This is the foot of a toy tank that walks, and it should look like a track. Two pins carry it, 28 mm apart on a level line, each with a 4.8 mm journal and 5.5 mm between collar and barbs. Both pins circle together with a radius of 6.5 mm at about 26 rpm, so the foot stays level. When the feet are up, the body rests on a belly 13.5 mm below the centres of those circles. The sole must lift that belly at least 6 mm and swing back at least 5 mm clear of the table. One foot may briefly carry the whole body, 0.5 N. It walks on dry tables and paving. A child snaps it on by hand, and the brand wants few moulds for its 200,000 feet a year.

Setting the sole 13.9 mm below the pins gives both clearances: 6.5 + 13.9 - 13.5 = 6.9 mm of lift, and 6.1 mm under the returning foot. The outline is a leaning parallelogram with rounded corners, about 64 mm long and 19 mm high over its treads. Its flat sole of some 46 mm keeps the body from pitching.

The load is tiny, so weight matters more than strength, because the foot also has to be swung. I use ABS with a 1.1 mm rim round a 1.1 mm web in mid-thickness, and cut a long window through the web. Both faces are alike about that web. One mould, parted there, then makes left and right feet.

The pin bosses are 5.2 mm wide with 5 mm bores, which leaves 0.3 mm of end play and 0.2 mm on the journal. Forty-four low ribs, 2 mm wide and 0.6 mm high, run round the rim as track links and give the sole its tread.

CAD program (build123d, mm):

```python
"""Foot. Alike on both faces, so that one piece serves left and right.
Drawn from the centre of its front pin, with X to the rear and Y up."""

import math
from build123d import *

HOLE = 5
LEAD_IN = 0.3
DRAFT = 1
CORE_DRAFT = 0.6
LAND = 2.8  # the straight part of a drafted hole; the foot's two bores are straight throughout
HUB_WIDTH = 5.2  # cranks and feet, so that one snap pin serves both
OUTER_MODULE, CRANK_TEETH, DRIVE_TEETH = 1, 15, 13
CRANK_PITCH = OUTER_MODULE * (CRANK_TEETH + DRIVE_TEETH)
FOOT_CENTRE, FOOT_LENGTH, FOOT_HEIGHT, FOOT_RADII = (14.8, -4.3), 55.5, 18, (3.6, 2.5)
WINDOW_CENTRE, WINDOW_LENGTH, WINDOW_HEIGHT, WINDOW_RADII = (15.8, -6.8), 43, 8.5, (2.6, 2)
FOOT_WALL, FOOT_BOSS_D, FOOT_VENT_D = 1.1, 7.6, 1.6
TREADS, TREAD_WIDTH, TREAD_HEIGHT, TREAD_INSET = 44, 2, 0.6, 0.3
FOOT_PADS, FOOT_PAD_D = [(-12, 0.8), (42, -9.4)], 2.4


def bearing(a, b):
    return math.degrees(math.atan2(b[1] - a[1], b[0] - a[0]))


CRANK_AXES = [(0, 0), (CRANK_PITCH, 0)]  # here the foot's two pins, which stand as far apart as the centres they circle
UP = (Align.CENTER, Align.CENTER, Align.MIN)


def turned(profile):
    """A solid of revolution about Z, from (radius, z) points."""
    with BuildPart(mode=Mode.PRIVATE) as solid:
        with BuildSketch(Plane.XZ):
            Polygon(*profile, align=None)
        revolve(axis=Axis.Z)
    return solid.part


def rise(length):
    return length * math.tan(math.radians(CORE_DRAFT))


def socket(diameter, depth, lead_in=LEAD_IN, drafted=False):
    """The room of a hole that goes down from z = 0, with a lead-in at its mouth."""
    r = diameter / 2
    bore = [(r, LAND - depth), (r + rise(depth - LAND), -lead_in)] if drafted else [(r, -lead_in)]
    return turned([(0, -depth), (r, -depth), *bore, (r + lead_in, 0), (0, 0)])


def track_sketch(centre, length, height, radii, inset=0):
    """A parallelogram that leans forward by 45 degrees, with its sharp and its blunt corners rounded."""
    x, y = centre
    corners = [(x - (length + height) / 2, y + height / 2), (x - (length - height) / 2, y - height / 2),
               (x + (length + height) / 2, y - height / 2), (x + (length - height) / 2, y + height / 2)]
    with BuildSketch(mode=Mode.PRIVATE) as track:
        Polygon(*corners, align=None)
        for corner, radius in zip(corners, radii * 2):
            fillet(track.vertices().sort_by_distance((*corner, 0))[0], radius)
        if inset:
            offset(amount=-inset)
    return track.sketch


frame, window = (FOOT_CENTRE, FOOT_LENGTH, FOOT_HEIGHT, FOOT_RADII), (WINDOW_CENTRE, WINDOW_LENGTH, WINDOW_HEIGHT, WINDOW_RADII)
outline = track_sketch(*frame)
rim = outline.wire()
with BuildPart() as foot:
    extrude(outline, HUB_WIDTH / 2)
    with BuildSketch():
        with Locations(*[Pos(rim @ (k / TREADS)) * Rot(0, 0, bearing((0, 0), tuple(rim % (k / TREADS)))) for k in range(TREADS)]):
            RectangleRounded(TREAD_WIDTH, 2 * TREAD_HEIGHT, 0.5)
    extrude(amount=HUB_WIDTH / 2 - TREAD_INSET)
    with BuildSketch(Plane.XY.offset(FOOT_WALL / 2)):
        add(track_sketch(*frame, FOOT_WALL))
        add(track_sketch(*window), mode=Mode.SUBTRACT)
        with Locations(*CRANK_AXES):
            Circle(FOOT_BOSS_D / 2, mode=Mode.SUBTRACT)
            Rectangle(FOOT_BOSS_D * 0.7, FOOT_BOSS_D, mode=Mode.SUBTRACT)
    extrude(amount=HUB_WIDTH, mode=Mode.SUBTRACT)
    with Locations(*FOOT_PADS):
        Cylinder(FOOT_PAD_D / 2, FOOT_WALL / 2 + 0.3, align=UP)
    extrude(track_sketch(*window, FOOT_WALL), HUB_WIDTH, taper=-DRAFT, mode=Mode.SUBTRACT)
    with Locations(*[(*axis, HUB_WIDTH / 2) for axis in CRANK_AXES]):
        add(socket(HOLE, HUB_WIDTH, 0.1), mode=Mode.SUBTRACT)
    with Locations((CRANK_PITCH / 2, 0)):
        Cylinder(FOOT_VENT_D / 2, HUB_WIDTH, mode=Mode.SUBTRACT)
    mirror(about=Plane.XY)

result = foot.part
```
